We need the small gear on a pipette's motor. It drives an acetal gear of 55 teeth, module 0.3, 20° pressure angle, profile shift -0.35, thinned by 0.06 for backlash, at 9.9 mm centre distance. The ratio is 5 to 1.

The motor's shaft is 1.5 mm across, with a flat 0.5 mm from its centre. The flat is 3.4 mm long and ends upward at the round shaft. Taking the big gear's lower face as zero, the flat runs from -0.2 to 3.2, and the gear is 3 mm thick. A fixed boss lies at -0.5, from 0.3 behind the shaft's centre rearward.

Torque reaches 4.6 N mm at the motor's current limit, and speed 6200 rpm, both ways, in PTFE grease. The gear must be quiet and must not slip on the shaft. Yearly need: 20,000.

A ratio of 5 to 55 teeth gives 11 teeth. At 20° so few teeth are undercut unless the profile is shifted by about (17 - 11) / 17 = 0.35. The mating gear has -0.35, so +0.35 here also keeps the centre distance at 9.9. It raises the root circle to 2.76 mm, which leaves 0.65 mm of wall round the bore.

Moulded PA6 runs quietly, and two unlike plastics wear less on each other than a pair of the same. At 4.6 N mm the tooth force is 4.6 / 1.65 = 2.8 N, about 10 MPa at the tooth's root.

The bore copies the shaft with its flat, 0.04 mm smaller, for a press fit; the flat carries the torque. The pinion is 3.4 mm long, 0.2 past the gear at each end, so small errors in height cost no tooth width. If it ever creeps down, the boss stops it after 0.3 mm.

CAD program (FreeCAD, mm):

```python
"""Pinion, built up from its lower face, which lies 0.2 below the big gear's. The flat drives it; the fixed boss below keeps it on the shaft and in mesh."""

import math
import FreeCAD as App
import Part
from FreeCAD import Vector

MODULE = 0.3
PINION_TEETH = 11
SHIFT = 0.35
FACE = 3
SHAFT_D = 1.5
SHAFT_FLAT = 0.5


def polar(r, degrees):
    return Vector(r * math.cos(math.radians(degrees)), r * math.sin(math.radians(degrees)), 0)


def teeth(count, shift, backlash):
    """An involute wheel's outline, 20 degrees pressure angle."""
    pressure, pitch = math.radians(20), MODULE * count / 2
    base, root, tip = pitch * math.cos(pressure), pitch - MODULE * (1.25 - shift), pitch + MODULE * (1 + shift)
    thick = MODULE * (math.pi / 2 + 2 * shift * math.tan(pressure)) - backlash
    rolled = [math.acos(base / tip) * k / 4 for k in range(1, 5)]
    half = lambda a: math.degrees(thick / 2 / pitch + math.tan(pressure) - pressure - math.tan(a) + a)
    flank = [(root, half(0)), *((base / math.cos(a), half(a)) for a in rolled)]
    points = [polar(r, 360 * k / count + s * a) for k in range(count) for s in (-1, 1) for r, a in flank[::-s]]
    return Part.Face(Part.makePolygon(points + points[:1]))


def flatted(d, z0, z1):
    """The motor's shaft, or a bore that suits it."""
    flat = SHAFT_FLAT + (d - SHAFT_D) / 2
    shaft = Part.makeCylinder(d / 2, z1 - z0, Vector(0, 0, z0))
    return shaft.cut(Part.makeBox(4, 2 - flat, z1 - z0, Vector(-2, flat, z0)))


part = teeth(PINION_TEETH, SHIFT, 0).extrude(Vector(0, 0, FACE + 0.4))
result = part.cut(flatted(SHAFT_D - 0.04, 0, FACE + 0.4))
Part.show(result)
```
